- Holds a mannequin's battery pack on a steel deck, and a small pump above it. To change the pack, a technician takes out two screws and lifts holder, pack and pump straight up.
- Datum: x from the pack's middle, y inward from its outer face, z up from the deck.
- Pack: 104 (x) x 60 x 71 mm high, its edges along x rounded by 4 mm, 0.81 kg. M4 thread in its outer face at x = -27.5, 58 mm above its bottom. The slots for its contacts reach from its bottom to 9 mm up.
- Contacts: three fixed blades from x = 53 to 47, at y = 34, 39 and 44, z = 3 to 10. The dock that bears them begins at x = 53, reaches from y = 25 to 53 and is 12 mm high.
- Deck: M4 threads at x = -58, y = 32 and 45.
- Pump: 40 g, M3 screws, 4 mm long, through its 2 mm foot at x = -21 and 31, y = 43.
- Above z = 68 a tank begins at x = 54.
- The mannequin is also turned over. 100 a year.

The pack must be held from below, outside and above, yet come away upward with its holder. A channel of 2 mm steel, laser-cut, bent twice and powder coated, does this in one piece.

The sheet's thickness also sets the contacts. With the pack's bottom at z = 2, the blades have 1 mm of play at the bottom and at the top of their slots. A cut-out in the foot, from x = 44 to the end, lets the foot rise past the blades.

The foot runs out into a 12 mm lug at the end away from the contacts, where both deck screws can be reached beside the pack. One M4 screw through the wall holds the pack.

The top flange clears the pack by 1 mm and carries the pump on M3 threads, four pitches deep in the steel. The pump's screws end flush with its underside; any over 5 mm long would reach the pack. The channel is as long as the pack, 104 mm, and so stays 1 mm from the dock and 2 mm from the tank.

The model, in FreeCAD:

```python
"""Battery holder. x is the brief's; the pack's outer face lies at y = -127, and the deck's top at z = 56."""

import FreeCAD as App
import Part
from FreeCAD import Vector

BELLY_DECK = 56
SHEET = 2
HOLDER_X, HOLDER_LENGTH, HOLDER_Y, HOLDER_TOP = -267, 104, -129, 132
BATTERY_SIZE = (104, 60, 71)  # 5 x 3 upright 18650 cells, a bay of 9 for the protection board and the screw's boss, walls of 1.5
HOLDER_SCREWS, HOLDER_FOOT_Y, BATTERY_SCREW = [(-58, -95), (-58, -82)], -75, (-27.5, 116)  # with its two screws out, the holder lifts straight off the dock, with pack and pump
DOCK_Y = -88
DOCK_BLADES = (-5, 0, 5)
DOCK_BLADE = (6, 0.8, 7)
BATTERY_Z = BELLY_DECK + SHEET
PUMP_AT, PUMP_SCREWS = (-262, -84), (-26, 26)
CLEAR = {3: 3.4, 4: 4.5, 5: 5.5, 6: 6.2, 8: 9}


def prism(points, way):
    """Extrudes the outline through the points."""
    return Part.Face(Part.makePolygon(points + points[:1])).extrude(way)


def block(xs, ys, zs):
    return Part.makeBox(xs[1] - xs[0], ys[1] - ys[0], zs[1] - zs[0], Vector(xs[0], ys[0], zs[0]))


def bore(place, d, depth, way=Vector(0, 0, -1)):
    return Part.makeCylinder(d / 2, depth, place, way)


half = HOLDER_LENGTH / 2
inner_y, top_end = HOLDER_Y + SHEET, HOLDER_Y + BATTERY_SIZE[1] + 1

# The bent sheet: foot, back and top
holder = prism([Vector(-half, y, z) for y, z in [
    (HOLDER_FOOT_Y, BELLY_DECK),
    (HOLDER_Y, BELLY_DECK),
    (HOLDER_Y, HOLDER_TOP),
    (top_end, HOLDER_TOP),
    (top_end, HOLDER_TOP - SHEET),
    (inner_y, HOLDER_TOP - SHEET),
    (inner_y, BATTERY_Z),
    (HOLDER_FOOT_Y, BATTERY_Z),
]], Vector(HOLDER_LENGTH, 0, 0))
for bend_y, radius in ((HOLDER_Y, 2 * SHEET), (inner_y, SHEET)):
    bends = [e for e in holder.Edges
             if abs(e.Length - HOLDER_LENGTH) < 0.001 and abs(e.CenterOfMass.y - bend_y) < 0.001]
    holder = holder.makeFillet(radius, bends)

# The ear with the holder's screws
ear = prism([Vector(x, y, BELLY_DECK) for x, y in [
    (-half, HOLDER_FOOT_Y),
    (-half - 12, HOLDER_FOOT_Y),
    (-half - 12, HOLDER_Y + 26),
    (-half, HOLDER_Y + 14),
]], Vector(0, 0, SHEET))
corners = [e for e in ear.Edges
           if abs(e.CenterOfMass.x + half + 12) < 0.001 and abs(e.CenterOfMass.z - BELLY_DECK - SHEET / 2) < 0.001]
ear = ear.makeFillet(3, corners)
holder = holder.fuse(ear).removeSplitter()

cuts = [block((half - DOCK_BLADE[0] - 2, half), (DOCK_Y + DOCK_BLADES[0] - 4, HOLDER_FOOT_Y), (BELLY_DECK, BATTERY_Z))]  # passes the dock's blades
cuts += [bore(Vector(*at, BATTERY_Z), CLEAR[4], SHEET) for at in HOLDER_SCREWS]
cuts += [bore(Vector(PUMP_AT[0] - HOLDER_X + u, PUMP_AT[1], HOLDER_TOP), 3, SHEET) for u in PUMP_SCREWS]
cuts.append(bore(Vector(BATTERY_SCREW[0], HOLDER_Y, BATTERY_SCREW[1]), CLEAR[4], SHEET, Vector(0, 1, 0)))

result = holder.cut(cuts).removeSplitter()
Part.show(result)
```
